This is the middle body of a flat motor: it holds the stator, joins two end brackets and sheds about 155 W of winding heat to still air. Datum: front end face, z = 0, on the axis, y up.
- Brackets: faces at z = 0 and 114; spigots 195 and 192.9 across, 7 long.
- Stator: 195.3 outside, steel, z = 20 to 70, entering from the front. It must hold 55 N m when 80 K warmer. A 4 mm radial pin at z = 25, 315 degrees, enters it by 2.
- Eight M6 bolts run right through at (±21, ±103.5) and (±103.5, ±21).
- 4 mm dowels stand 4 proud: front (0, -103.5), rear (103.5, 0).
- A connector box sits on top at y = 110: M4 screws at x = ±9, z = 87.5 and 108.5; leads enter through an opening 13 along z and 28 across, centred at z = 98.
- Stay within 220 square and clear 18 mm screw heads at (±83, ±83).

We need 3,000 a year.

Fins, flats and bolt ways run straight from end to end, so I extrude the section in 6063-T6 and bore it in one chucking. Each side gets a 56 mm flat and six fins, 3.4 mm thick, for the heat.

The front bore is 195 mm, which grips the stator by 0.3 mm. Behind z = 70 it drops to 193 mm: the 1 mm step stops the stator, and the smaller bore takes the rear spigot. Warming by 80 K gives back about 0.18 mm of grip, so the pin stays as a key.

The bolt ways are 7.5 mm, because extruded holes stray more than drilled ones. They leave 4.4 mm of wall toward the bore, which must carry the shrink fit. At the nominal grip the mean hoop stress is at most 0.3 / 195 x 70,000 = 108 MPa.

On top the wall is 13.5 mm thick, so the M4 threads, 6.5 mm deep, end blind and need no sealing.

The model, in FreeCAD:

```python
"""Frame."""

import math
import FreeCAD as App
import Part
from FreeCAD import Vector

CHAMFER = 0.5
DRILL_POINT = 140
PITCH = {3: 0.5, 4: 0.7, 5: 0.8, 6: 1, 10: 1.5, 12: 1.75}  # ISO 261 coarse
FLANGE = 220
FLANGE_THICK = 16
AXIS_HEIGHT = FLANGE / 2
FRAME_END, BARREL_D, FLAT_WIDE, FIN_THICK = 130, 212, 56, 3.4
FINS = ((43, AXIS_HEIGHT), (58.5, AXIS_HEIGHT), (66.5, 97))  # from the middle of the side, tip from the axis
FIN_TIP_R, FIN_ROOT_R = 1.2, 1
FRAME_LONG = FRAME_END - FLANGE_THICK
STATOR_D, FRAME_REAR_D = 195, 193
TIE_ASIDE = 21
TIE_OUT = 103.5
TIE_WAY_D = 7.5
TIE_POINTS = [p for s in (1, -1) for t in (1, -1) for p in ((s * TIE_ASIDE, t * TIE_OUT), (t * TIE_OUT, s * TIE_ASIDE))]
DOWEL_D = 4
DOWEL_LONG = 12
DOWEL_PROUD = 4
FRONT_DOWEL, REAR_DOWEL = (0, -103.5), (103.5, 0)
PEDESTAL_AT = 118
PEDESTAL_SCREWS = [(x, y) for x in (-14.5, 6.5) for y in (-9, 9)]  # M4, from the pedestal's centre
PEDESTAL_TAPPED = 6.5
LEAD_SLOT_AT, LEAD_SLOT, LEAD_SLOT_R = -4, (13, 28), 4.5
STACK_AT, SHEET, SHEETS = 36, 0.5, 100
STACK = SHEET * SHEETS
STACK_END = STACK_AT + STACK
TEETH = 12
TOOTH_ANGLES = [(k + 0.5) * 360 / TEETH for k in range(TEETH)]
STATOR_PIN_AT = STACK_AT + 5
STATOR_PIN_ANGLE = TOOTH_ANGLES[10]
STATOR_PIN_LONG = 10


def polar(radius, angle):
    return radius * math.cos(math.radians(angle)), radius * math.sin(math.radians(angle))


def lean(depth, angle):
    return depth * math.tan(math.radians(angle))


def half_section(points):
    """The section (radius, z) of a round piece."""
    corners = [Vector(x, 0, z) for x, z in points]
    return Part.Face(Part.makePolygon(corners + corners[:1]))


def tap_drill(size):
    return round(size - PITCH[size] + 0.01, 1)


def drilled_depth(size, tapped):
    return tapped + 2 * PITCH[size]


def blind_hole(diameter, depth, at, into):
    """A drilled hole from a point into the material, with the drill's point."""
    point = lean(diameter / 2, 90 - DRILL_POINT / 2)
    hole = Part.makeCylinder(diameter / 2, depth, at, into)
    return hole.fuse(Part.makeCone(diameter / 2, 0, point, at + into * depth, into))


def tapped_hole(size, tapped, at, into):
    """A blind thread from a point into the material, with the rest of its core hole."""
    hole = blind_hole(tap_drill(size), drilled_depth(size, tapped), at, into)
    return hole.fuse(Part.makeCylinder(size / 2, tapped, at, into)).removeSplitter()


FRAME_BORE_CUT = [(STATOR_D / 2 + CHAMFER, 0), (STATOR_D / 2, 1.5), (STATOR_D / 2, STACK_END - FLANGE_THICK), (FRAME_REAR_D / 2, STACK_END - FLANGE_THICK),
                  (FRAME_REAR_D / 2, FRAME_LONG - 1.5), (FRAME_REAR_D / 2 + CHAMFER, FRAME_LONG)]
DOWEL_SEAT_DEEP = DOWEL_LONG - DOWEL_PROUD + 2


def arc_points(centre, start, end):
    """Start, middle and end of the short arc around a centre."""
    middle = (start + end - centre * 2).normalize()
    return [start, centre + middle * start.distanceToPoint(centre), end]


def rib_arcs(aside, thick, tip):
    """The four rounded corners of a fin or flat that points along +x, counterclockwise."""
    barrel_r = BARREL_D / 2
    arcs = []
    for side in (-1, 1):
        flank = aside + side * thick / 2
        root_y = flank + side * FIN_ROOT_R
        root = Vector(math.sqrt((barrel_r + FIN_ROOT_R) ** 2 - root_y ** 2), root_y, 0)
        end = Vector(tip - FIN_TIP_R, flank - side * FIN_TIP_R, 0)
        pair = [
            arc_points(root, root * (barrel_r / (barrel_r + FIN_ROOT_R)), Vector(root.x, flank, 0)),
            arc_points(end, Vector(end.x, flank, 0), Vector(tip, end.y, 0)),
        ]
        if side > 0:
            pair = [arc[::-1] for arc in reversed(pair)]
        arcs += pair
    return arcs


def frame_profile():
    ribs = [(0, FLAT_WIDE, AXIS_HEIGHT)]
    ribs += [(s * aside, FIN_THICK, tip) for s in (1, -1) for aside, tip in FINS]
    arcs = []
    for angle in (0, 90, 180, 270):
        turn = App.Rotation(Vector(0, 0, 1), angle)
        for rib in sorted(ribs):
            arcs += [[turn.multVec(p) for p in arc] for arc in rib_arcs(*rib)]

    edges = []
    for k, (arc, following) in enumerate(zip(arcs, arcs[1:] + arcs[:1])):
        edges.append(Part.Arc(*arc).toShape())
        if k % 4 == 3:  # along the barrel to the next rib
            edges.append(Part.Arc(*arc_points(Vector(0, 0, 0), arc[2], following[0])).toShape())
        else:
            edges.append(Part.LineSegment(arc[2], following[0]).toShape())
    return Part.Face(Part.Wire(edges))


frame = frame_profile().extrude(Vector(0, 0, FRAME_LONG))
bore = half_section([(0, 0), *FRAME_BORE_CUT, (0, FRAME_LONG)]).revolve(Vector(0, 0, 0), Vector(0, 0, 1), 360)
frame = frame.cut(bore)
frame = frame.cut([Part.makeCylinder(TIE_WAY_D / 2, FRAME_LONG + 2, Vector(x, y, -1)) for x, y in TIE_POINTS])

top = Vector(0, AXIS_HEIGHT, PEDESTAL_AT - FLANGE_THICK)
slot_long, slot_wide = LEAD_SLOT
slot_deep = 20
slot = Part.makeBox(slot_wide, slot_deep, slot_long,
                    top + Vector(-slot_wide / 2, -slot_deep, LEAD_SLOT_AT - slot_long / 2))
slot = slot.makeFillet(LEAD_SLOT_R, [e for e in slot.Edges if abs(e.BoundBox.YLength - slot_deep) < 0.01])
frame = frame.cut(slot)

for x, y in PEDESTAL_SCREWS:
    frame = frame.cut(tapped_hole(4, PEDESTAL_TAPPED, top + Vector(y, 0, x), Vector(0, -1, 0)))

frame = frame.cut(blind_hole(DOWEL_D - 0.02, DOWEL_SEAT_DEEP, Vector(*FRONT_DOWEL, 0), Vector(0, 0, 1)))
frame = frame.cut(blind_hole(DOWEL_D - 0.02, DOWEL_SEAT_DEEP, Vector(*REAR_DOWEL, FRAME_LONG), Vector(0, 0, -1)))

# the pin's hole starts 1 mm outside the barrel
pin_start = Vector(*polar(BARREL_D / 2 + 1, STATOR_PIN_ANGLE), STATOR_PIN_AT - FLANGE_THICK)
pin_into = Vector(*polar(-1, STATOR_PIN_ANGLE), 0)
frame = frame.cut(Part.makeCylinder((DOWEL_D - 0.02) / 2, STATOR_PIN_LONG + 1, pin_start, pin_into))

result = frame
Part.show(result)
```
